Your part is the rod on which a boat's bait hopper swings through 90 degrees. One per boat, 1,000 a year.

Measured from the middle of its length, the bracket's ears stand at 47 to 49 mm on each side. Plain bushes with a 5.05 mm bore sit in the ears, and their flanges end at 50 mm; the rod must also keep those bushes from working outward. Two hinge blocks turn on it, centred at 39 mm each side. Each has two cheeks, at about 33 and 45 mm, bored 5.2 mm. Two torsion springs with a 7.1 mm inside diameter lie between the blocks. The deck leaves 59 mm each side, too little to draw the rod out endways; so each ear is a hook, whose 5.4 mm mouth opens forward and is too narrow for the 7 mm bush. When the hopper hits its open stop, each block loads the rod with about 300 N. Lake water gets everywhere, and the rod has to come out with hand tools at the lakeside.

The bushes set the diameter at 5 mm, so the question is whether that is strong enough. With the ear's support at 48 mm and each block's load shared by its cheeks, bending at the inner cheek is 300 x 15 - 150 x 12 = 2,700 N mm. Over a section modulus of 12.3 mm³ that is about 220 MPa. Annealed 303 yields near 240, so it holds with little to spare, and repeated openings should be tested.

Stainless 303 resists lake water and turns cleanly. The bar keeps its drawn diameter; only the ends are machined, close to the collet.

Each end has a groove 4 mm in diameter and 0.75 wide for an E-clip, starting 50.2 mm from the middle. That leaves the bush flange 0.2 mm of play. The rod ends 2.5 mm past the start of the groove, 105.4 mm overall, inside the deck's room. Chamfers of 0.5 mm lead it through blocks and springs. A clip comes off with a screwdriver. With both clips and both bushes off and the hopper tipped about 70 degrees, the rod slides forward out of the hooks, together with the hopper.

CAD program (build123d, mm):

```python
"""Hinge rod."""

from build123d import *

HINGE_ROD_D = 5
BRACKET_T = 2
BRACKET_HALF = 47
BUSH_FLANGE = (11, 1)
CLIP_GROOVE_D, CLIP_T = 4, 0.7  # DIN 6799 size 4
CLIP_Y = BRACKET_HALF + BRACKET_T + BUSH_FLANGE[1] + 0.2
ROD_HALF = CLIP_Y + 2.5


def turned(points):
    """A solid of revolution about z, from its outline as (radius, z)."""
    with BuildPart() as part:
        with BuildSketch(Plane.XZ):
            Polygon(*points, align=None)
        revolve()
    return part.part


ROD_END = [(HINGE_ROD_D / 2, CLIP_Y), (CLIP_GROOVE_D / 2, CLIP_Y), (CLIP_GROOVE_D / 2, CLIP_Y + CLIP_T + 0.05), (HINGE_ROD_D / 2, CLIP_Y + CLIP_T + 0.05),
           (HINGE_ROD_D / 2, ROD_HALF - 0.5), (HINGE_ROD_D / 2 - 0.5, ROD_HALF), (0, ROD_HALF)]

with BuildPart() as rod:
    add(turned([(r, -z) for r, z in ROD_END[::-1]] + ROD_END))

result = rod.part
```
